A belt-driven alternator needs a carrier at each end, to centre its rotor in the stator with a 0.8 mm air gap. Measure from the carrier's outer mounting face. The stator, 200 mm in diameter, begins 65 mm inward; its windings reach 36 mm back towards the face, between radii 58 and 77 mm, and need cooling air. Four M8 through bolts lie on a 92 mm radius. The 52 × 15 mm ball bearing sits outside the face, its far side 42 mm out; one end also needs 2 mm for a wave spring. A supporting rail passes 41 mm below the axis. A brush holder takes two M4 screws at 30 mm radius, 50 mm out, and a cable clip one M5 screw at 88 mm radius on the face. Belt pull loads the bearing with about 950 N. 3,000 a year.

I make one carrier that fits either end, so 3,000 a year share one gravity die. A356 aluminium casts well and carries heat away. The outside and the hollow have 2° of draft, and the casting leaves stock on the faces that are machined.

The stator's register and the bearing seat are bored in one chucking. An error between them would eat directly into the 0.8 mm gap. The register is 200.1 mm across and 5 mm deep, with about 6 mm of wall around it. The bearing's seat is long enough for the wave spring too, and ends at a lip 8 mm thick.

The nose is turned to 70 mm, which clears the rail by 6 mm. Four windows, 80 mm wide, open the cup beside the end windings, and eight vents pierce its floor. The metal between the windows carries the through bolts in bosses.

CAD program (FreeCAD, mm):

```python
"""Bearing carrier."""

import math
import FreeCAD as App
import Part
from FreeCAD import Vector

TAPPED = 5
RAIL_Y = (185, 435)
STATOR_D = 200
STACK = 120
TIE_R = 92
TIE_HOLE = 8.5
BEARING_D, LIP_D = 52, 44  # 6205
SPAN = RAIL_Y[1] - RAIL_Y[0]
SEAT = (SPAN - STACK) / 2  # from a carrier's face to the stack
REGISTER, CUP_R, HUB_R, NOSE, NOSE_LIP, CUP_FLOOR = 5, 106, 35, 50, 8, 8
BRUSH_R, LEAD_CLIP_R, DRAFT, AIR_WINDOW = 30, 88, 2, 80
RIM = SEAT + REGISTER
Z_AXIS = Vector(0, 0, 1)


def turned(profile):
    """Revolves corners (radius, z) about Z."""
    points = [Vector(r, 0, z) for r, z in profile]
    face = Part.Face(Part.makePolygon(points + points[:1]))
    return face.revolve(Vector(0, 0, 0), Z_AXIS, 360)


def polar(radius, angle, z=0):
    """The point at a radius and an angle in degrees about Z."""
    a = math.radians(angle)
    return Vector(radius * math.cos(a), radius * math.sin(a), z)


BEARING_Z = NOSE_LIP - NOSE
LEAN = math.tan(math.radians(DRAFT))

CARRIER_OUTSIDE = [(0, -NOSE), (HUB_R, -NOSE), (HUB_R + NOSE * LEAN, 0), (CUP_R - RIM * LEAN, 0), (CUP_R, RIM)]


def air_window():
    """One of the four windows between the carrier's legs that lay the end winding open to the air."""
    half, low, high = AIR_WINDOW / 2, CUP_FLOOR + 4, SEAT + 2 * REGISTER
    side = Vector(0, 3, high - low).normalize() * 8  # the chamfer's reach up the sloping side
    right = [(half - 8, low), (half + side.y, low + side.z), (half + 3, high)]
    left = [(-y, z) for y, z in reversed(right)]
    points = [Vector(80, y, z) for y, z in right + left]
    return Part.Face(Part.makePolygon(points + points[:1])).extrude(Vector(35, 0, 0))


def hollow_outline(z, inset):
    """The outline of the cup's hollow at a height, drawn in by inset from its size at the top."""
    wall, boss, corner = 98 - inset, 9 + inset, 6 - inset
    corner_r = 98 - 6
    # angle at the axis between a boss and the centre of the fillet beside it
    spread = math.degrees(math.acos((corner_r**2 + TIE_R**2 - (9 + 6) ** 2) / (2 * corner_r * TIE_R)))
    edges = []
    for angle in (45, 135, 225, 315):
        bolt = polar(TIE_R, angle, z)
        ends = []
        for a in (angle - spread, angle + spread):
            centre = polar(corner_r, a, z)
            outward = polar(1, a)
            inward = (bolt - centre).normalize()
            middle = (outward + inward).normalize()
            ends.append([centre + d * corner for d in (outward, middle, inward)])
        before, after = ends
        edges += [
            Part.Arc(*before).toShape(),
            Part.Arc(before[2], polar(TIE_R - boss, angle, z), after[2]).toShape(),  # bosses for the through bolts
            Part.Arc(after[2], after[1], after[0]).toShape(),
            Part.Arc(after[0], polar(wall, angle + 45, z), polar(wall, angle + 90 - spread, z)).toShape(),
        ]
    return Part.Wire(edges)


def carrier_casting():
    """The bearing carrier before machining, drawn without the stock on its mounting face, rim and nose end."""
    top = SEAT + 2 * REGISTER
    hollow = Part.makeLoft(
        [hollow_outline(CUP_FLOOR, (top - CUP_FLOOR) * LEAN), hollow_outline(top, 0)], True, True
    )
    body = turned([*CARRIER_OUTSIDE, (0, RIM)]).cut(hollow)
    body = body.makeFillet(3, [e for e in body.Edges if abs(e.CenterOfMass.z - CUP_FLOOR) < 0.1])
    for k in range(8):
        vent = Part.makeCone(15, 15 + CUP_FLOOR * LEAN, CUP_FLOOR, polar(64, 22.5 + k * 45))
        body = body.cut(vent)
    window = air_window()
    for k in range(4):
        body = body.cut(window.rotated(Vector(0, 0, 0), Z_AXIS, k * 90))
    return body.cut(turned([(0, -NOSE), (20, -NOSE), (22.5, CUP_FLOOR), (0, CUP_FLOOR)]))


CARRIER_BORE = [(STATOR_D / 2 + 0.05, RIM), (STATOR_D / 2 + 0.05, SEAT), (BEARING_D / 2 + 1, SEAT), (BEARING_D / 2 + 1, BEARING_Z + 21),
                (BEARING_D / 2, BEARING_Z + 19), (BEARING_D / 2, BEARING_Z), (LIP_D / 2, BEARING_Z), (LIP_D / 2, -NOSE)]

tie_holes = [Part.makeCylinder(TIE_HOLE / 2, RIM, polar(TIE_R, a)) for a in (45, 135, 225, 315)]
brush_holes = [Part.makeCylinder(4 / 2, 8, Vector(x, 0, -NOSE)) for x in (-BRUSH_R, BRUSH_R)]  # tapped M4
lead_hole = Part.makeCylinder(TAPPED / 2, CUP_FLOOR, Vector(-LEAD_CLIP_R, 0, 0))

result = carrier_casting()
result = result.cut(turned([(HUB_R, -NOSE), (HUB_R + 5, -NOSE), (HUB_R + 5, 0), (HUB_R, 0)]))
result = result.cut(turned([(0, RIM), *CARRIER_BORE, (0, -NOSE)]))
for hole in [*tie_holes, *brush_holes, lead_hole]:
    result = result.cut(hole)
result = result.removeSplitter()
Part.show(result)
```
